An acrylic hood, 924 mm wide and 4 mm thick, turns on a 900 mm continuous hinge, but its gas spring acts at the left end only; this bar, inside the hood along the hinge, spreads the spring's torque over the width and clamps the sheet to the hinge's 1.5 mm leaf. The spring acts on a 6 mm stainless bracket that joins the bar's left end, with its inner face 15.2 mm from the hinge's left end. The spring's 120 N on a 55 mm lever give 6.6 N·m, and a hand that shoves with 40 N, 430 mm from the hinge, into the open stop gives 17 N·m; from the hinge's axis the leaf reaches 23 mm up the sheet, and a moving arm comes within 57 mm in front; solvent vapour is always present, and 400 bars are needed a year.

Torque that enters at one end would twist the acrylic, so the bar must be stiff in torsion, and a closed tube does that with least weight. I use square stainless tube, 20 x 20 x 2 mm, sawn and drilled. It can be welded to the bracket and stands the vapour.

At 17 N·m the shear stress is 17,200 / (2 x 18² x 2) = 13 MPa, and about four times that at the edge of a screw hole, so stiffness decides. If the hood takes the torque evenly along the bar, its ends twist by 17,200 x 885 / (2 x 77,000 x 2 x 18³) = 0.0085 rad, or 0.5°. That is under 4 mm at the hand.

The square section lays a flat side on the acrylic, so the sheet is pressed over a strip and not along a line. The bar is 885 mm long, from the bracket to the hinge's right end. Seven 4.5 mm holes, 140 mm apart, go through both walls for M4 screws. The first is 15 mm from the bracket, where the torque comes in.

CAD program (OpenSCAD, mm):

```openscad
// Hood bar. A torsion tube that clamps the hood to its hinge and spreads the gas spring's torque along it.
// The origin is on the hinge's axis, 45 mm to the left of the hinge's left end.
// x runs into the hood, y along the hinge to the right, z up the sheet.

$fn = 96;

HOOD_T = 4;
BAR_T = 6;
HINGE_Y = [45, 945];
LEAF_T = 1.5;
BAR_UP = 17;
BRACKET_Y = 54.2;
BAR_BACK = LEAF_T + HOOD_T;
BAR_SIDE = 20;
BAR_HOLES = [for (k = [0:6]) [75 + 140 * k, BAR_UP]];
BAR_WALL = 2;
BAR_R = 2.5;
CLEARANCE = 4.5;  // M4
eps = 0.1;

module rounded_square(side, r) {
    offset(r = r) square(side - 2 * r, center = true);
}

module square_tube(side, long, t, r) {
    linear_extrude(height = long)
        difference() {
            rounded_square(side, r);
            rounded_square(side - 2 * t, r - t);
        }
}

difference() {
    translate([BAR_BACK + BAR_SIDE / 2, BRACKET_Y + BAR_T, BAR_UP])
        rotate([-90, 0, 0])
            square_tube(BAR_SIDE, HINGE_Y[1] - BRACKET_Y - BAR_T, BAR_WALL, BAR_R);

    for (c = BAR_HOLES)
        translate([BAR_BACK - eps, c[0], c[1]])
            rotate([0, 90, 0])
                cylinder(d = CLEARANCE, h = BAR_SIDE + 2 * eps);
}
```
